This pin carries one front leg of a walking toy and lets it swing about 20° at every step. It plugs into a fixed arm, whose outer face is the datum: the bore there is 4.82 mm at the mouth, 4.76 mm at 2.8 mm deep and 4.67 mm beyond, with 4.8 mm of depth free. The leg's eye has a 4.8 mm hole with a 0.3 mm chamfer at both ends; it is 4.5 mm thick, and its inner face stands 8.6 mm from the arm. The leg must snap on and come off with a pull of roughly 4 to 10 N, while the pin stays in the arm. The leg presses up with about 3 N when a child leans on the toy. It works dry and is taken apart by children; 200,000 a year.

The two ends need different grips, so this is one ABS moulding with a friction peg on one side and a snap on the other. The peg is 4.76 mm across and 4.4 mm long, with a 1.3 mm slit. Its tip has to squeeze into the 4.67 mm part of the bore, and I expect 10 to 20 N to move it, more than the leg needs.

A 6 mm collar, 8.5 mm long, holds the leg out at its distance with a little end play. Two flats on it, 4 mm apart, are there for fingers.

The leg turns on a 4.55 mm shank with 0.25 mm of play. Two barbs, 5.2 mm across, each close by 0.2 mm to pass the eye. On flat arms 1 mm thick and 4.6 mm long that would be 1.5 x 1 x 0.2 / 4.6² = 1.4 % strain. These arms are round outside, so their skin lies 0.57 mm from the neutral axis instead of 0.5 mm, which makes 1.6 %; their thicker outer ends hardly bend, which brings it to about 1.7 %. That is still short of yield, and ABS recovers from it. The backs of the barbs slope at 45° and rest on the eye's chamfer, so a firm pull frees the leg.

CAD program (build123d, mm):

```python
"""Axle pin. Z runs out to the leg from the middle of the collar; the arm's outer face lies at Z = -4.25."""

import functools
import math
from build123d import *

DRAFT = 1
BORE_DRAFT = 0.6
LEAD_IN = 0.3
PLAY = 0.25
PILOT_PLAY = 0.04
SOCKET_D = 4.8
PIN_D = SOCKET_D - PLAY
COLLAR_D, BARB_W, TIP_L, SLOT_W = 6, 2.5, 1.2, 1.3
CATCH, BARB_LAND = 0.2, 0.5  # how far each barb reaches past the bore; its 45 degree back lies in the lead-in, so a pull of 4 to 10 N frees the pin
WINDOW_IN_PIN, WINDOW_IN_PIN_L, SNAP_ARM_W = 2.5, 3, 2.6  # arms 1 thick and 4.6 long; the barbs strain them by 1.7 % at most, short of yield
PEG_L = 4.4
PEG_FLATS = 3.6
BAR_T = 4.5
GAP = 2
END_FLOAT = 0.2
FLANK, RIM_H = 13.7, 0.3
RIM = FLANK + RIM_H  # counts from the toy's middle plane, as do LEG_IN, the leg's inner face, and ARM_OUT, the arm's outer face
ROCKER_IN = RIM + GAP
LEG_IN = ROCKER_IN + BAR_T + GAP
LAND = 2.8
ARM_OUT = 13.9
FLATS_AF = 4
LOW = (Align.CENTER, Align.CENTER, Align.MIN)


def post(at, d, root, tip, draft=BORE_DRAFT):
    """A round boss or core along Z that is d across at its tip and widens to its root."""
    ends = {tip: d / 2, root: d / 2 + abs(root - tip) * math.tan(math.radians(draft))}
    low, high = sorted(ends)
    base = Plane(origin=(*tuple(at)[:2], low))
    return Solid.make_cone(ends[low], ends[high], high - low, base) if draft else Solid.make_cylinder(d / 2, high - low, base)


def peg(at, d, root, tip):
    """A straight peg along Z with a lead-in at its tip."""
    r, back = d / 2, math.copysign(LEAD_IN, tip - root)
    section = Face(Wire.make_polygon([(0, 0, root), (r, 0, root), (r, 0, tip - back), (r - LEAD_IN, 0, tip), (0, 0, tip)]))
    return Solid.revolve(section, 360, Axis.Z).moved(Location(tuple(at)[:2]))


@functools.cache
def split_peg():
    """A friction peg along Z. Its root slides in the socket, whose narrower end springs the two arms shut."""
    spread = PEG_L * math.tan(math.radians(DRAFT))
    with BuildPart() as part:
        add(peg((0, 0), SOCKET_D - PILOT_PLAY, 0, PEG_L))
        with BuildSketch(Plane.XZ) as slit:
            Polygon((-SLOT_W / 2, 0), (SLOT_W / 2, 0), (SLOT_W / 2 + spread, PEG_L), (-SLOT_W / 2 - spread, PEG_L), align=None)
            fillet(slit.vertices().group_by(Axis.Y)[0], 0.5)
        extrude(amount=SOCKET_D, both=True, mode=Mode.SUBTRACT)
        with Locations((0, SOCKET_D / 2, PEG_L - LAND), (0, -SOCKET_D / 2, PEG_L - LAND)):
            Box(SOCKET_D, SOCKET_D - PEG_FLATS, LAND, align=LOW, mode=Mode.SUBTRACT)
    return part.part


def snap_end(collar):
    """A split shank with two barbs, along Z from the collar's face at that height."""
    crest, tip, r = collar + BAR_T - LEAD_IN + END_FLOAT + CATCH, collar + BAR_T + TIP_L, SOCKET_D / 2
    foot = PIN_D / 2 - CATCH - 0.05
    with BuildPart() as end:
        # Each barb has the bore's curve, set out by the catch, so that all of it passes the bore at once
        with BuildSketch(Plane.XZ):
            with Locations((CATCH, 0)):
                Polygon((0, crest - r + foot), (foot, crest - r + foot), (r, crest), (r, crest + BARB_LAND), (foot, tip), (0, tip), align=None)
        revolve(axis=Axis((CATCH, 0, 0), (0, 0, 1)))
        Box(SOCKET_D, BARB_W, tip, align=(Align.MIN, Align.CENTER, Align.MIN), mode=Mode.INTERSECT)
        mirror(about=Plane.YZ)
        add(post((0, 0), PIN_D, collar, tip, 0))
        with BuildSketch(Plane.XZ) as slot:
            with Locations((0, collar - 0.05)):
                RectangleRounded(WINDOW_IN_PIN, WINDOW_IN_PIN_L, 0.5, align=(Align.CENTER, Align.MIN))
            with Locations((0, tip)):
                Rectangle(SLOT_W, 2 * BAR_T)
        for hand in (-1, 1):
            extrude(slot.sketch, amount=hand * PIN_D / 2, taper=-BORE_DRAFT, mode=Mode.SUBTRACT)
        # Beside the window the arms' feather edges are cut away
        with Locations((0, PIN_D / 2, collar), (0, -PIN_D / 2, collar)):
            Box(PIN_D, PIN_D - SNAP_ARM_W, WINDOW_IN_PIN_L - 0.1, align=LOW, mode=Mode.SUBTRACT)
    return end.part


def flatted_collar(length):
    """The long collar of the axle's pins, with a flat for the fingers on each side."""
    with BuildPart() as collar:
        Cylinder(COLLAR_D / 2, length)
        with BuildSketch(Plane.YZ):
            with Locations(*[Rot(0, 0, turn) * Pos(0, (COLLAR_D + FLATS_AF) / 4) for turn in (90, -90)]):
                Trapezoid(length - 1.6, (COLLAR_D - FLATS_AF) / 2, 60, rotation=180)
        extrude(amount=COLLAR_D / 2, both=True, mode=Mode.SUBTRACT)
    return collar.part


AXLE_COLLAR = LEG_IN - ARM_OUT - END_FLOAT / 2

with BuildPart() as part:
    add(Pos(0, 0, AXLE_COLLAR / 2) * split_peg())
    mirror(about=Plane.XY, mode=Mode.REPLACE)
    add(flatted_collar(AXLE_COLLAR))
    add(snap_end(AXLE_COLLAR / 2))

result = part.part
```
